This plate closes the underside of a 0.5 kg racing quadcopter's frame and clamps four arms, 8.5 mm thick, against a second plate above them. Measured from its centre (x across, y lengthwise), M3 screws pass at (±22, ±21) and (±15.25, ±15.25), and two 3 mm steel dowels at (0, ±14.5), whose lower ends have a 0.3 mm chamfer and stop 0.25 mm short of its underside, must stay in it when the arms come off. A side blow at a motor can put 200 N on a dowel, mainly lengthwise, shared with the upper plate. A 20 mm strap runs between the arms, round the plate's left and right edges and under a 190 g battery, and mustn't wander. We need 300 a year.

The plate has to hold dowels, locate screws and guide a strap, all in one plane, so it is routed from 2 mm phenolic laminate. That is light and doesn't conduct next to a battery.

The dowel holes are reamed to 2.97 mm, which gives a 0.03 mm press. The dowel's chamfered end leaves 1.45 mm of full contact, so half of the 200 N bears on 3 x 1.45 mm, or 23 MPa. The end edge keeps 2.2 mm of laminate outside each hole, so the shear toward the edge is about 100 / (2 x 2.2 x 2) = 11 MPa.

The screw holes are 3.2 mm. Ears of 4 mm radius leave 2.4 mm round the outer ones. Between the ears the left and right edges are hollowed to a 37.5 mm waist; the strap settles there and can't slide past the ears. A 14 mm hole in the middle, where no screw or dowel passes, saves about 0.4 g.

The part in build123d (millimetres):

```python
"""Bottom plate."""

import math
from build123d import *

POST = (22, 21)  # standoff and outer arm screw
STACK = 30.5 / 2  # inner arm screw, on the 30.5 mm square of standard flight stacks
CORNERS = [(1, -1), (-1, -1), (-1, 1), (1, 1)]
M3_CLEAR = 3.2
PLATE_T = 2
DOWEL_Y = 14.5
DOWEL_SEAT = 2.97
EAR_R, SIDE_WAIST, END_WAIST = 4, 30, 35
LIGHTENING_D = 14  # in the bottom plate
SHELF_W = 18
SHELF_END = 43
SHELF_R = 2
SHELF_BLEND = 6


def nest(first, second, radius):
    """The hollow of that radius which touches two lobes (centre, radius), met in this order going anticlockwise."""
    (a, ra), (b, rb) = first, second
    span = math.dist(a, b)
    spread = math.acos(((ra + radius) ** 2 + span**2 - (rb + radius) ** 2) / (2 * (ra + radius) * span))
    way = math.atan2(b[1] - a[1], b[0] - a[0]) - spread
    return (a[0] + (ra + radius) * math.cos(way), a[1] + (ra + radius) * math.sin(way)), -radius


def belt(rounds):
    """The face inside a belt laid anticlockwise round lobes (radius > 0) and hollows (radius < 0)."""
    ways = []
    for (a, ra), (b, rb) in zip(rounds, rounds[1:] + rounds[:1]):
        lean = (rb - ra) / math.dist(a, b)
        ways.append(math.degrees(math.atan2(b[1] - a[1], b[0] - a[0]) - math.asin(round(lean, 12))))
    with BuildSketch(mode=Mode.PRIVATE) as face:
        with BuildLine():
            arcs = []
            for k, (centre, r) in enumerate(rounds):
                turn = math.copysign(1, r)
                arcs.append(CenterArc(centre, abs(r), ways[k - 1] - 90 * turn, turn * (turn * (ways[k] - ways[k - 1]) % 360)))
            for arc, following in zip(arcs, arcs[1:] + arcs[:1]):
                if (arc @ 1 - following @ 0).length > 1e-4:
                    Line(arc @ 1, following @ 0)
        make_face()
    return face.sketch


def corners(x, y):
    return [(sx * x, sy * y) for sx, sy in CORNERS]


DOWELS = [(0, -DOWEL_Y), (0, DOWEL_Y)]


def lower_plate_outline(shelf=False):
    front_left, front_right, rear_right, rear_left = [(at, EAR_R) for at in corners(*POST)]
    waist = nest(rear_left, rear_right, END_WAIST)
    tail = [waist]
    if shelf:
        x, waist_y = SHELF_W / 2 + SHELF_BLEND, waist[0][1]
        half = [((x, waist_y - math.sqrt((END_WAIST - SHELF_BLEND) ** 2 - x**2)), -SHELF_BLEND), ((SHELF_W / 2 - SHELF_R, SHELF_END - SHELF_R), SHELF_R)]
        tail = [waist, *half, *[((-x, y), r) for (x, y), r in reversed(half)], waist]
    return belt([front_left, nest(front_left, rear_left, SIDE_WAIST), rear_left, *tail,
                 rear_right, nest(rear_right, front_right, SIDE_WAIST), front_right, nest(front_right, front_left, END_WAIST)])


with BuildPart() as plate:
    extrude(lower_plate_outline(), PLATE_T)
    with Locations(*corners(*POST), *corners(STACK, STACK)):
        Hole(M3_CLEAR / 2)
    with Locations(*DOWELS):
        Hole(DOWEL_SEAT / 2)
    Hole(LIGHTENING_D / 2)

result = plate.part
```
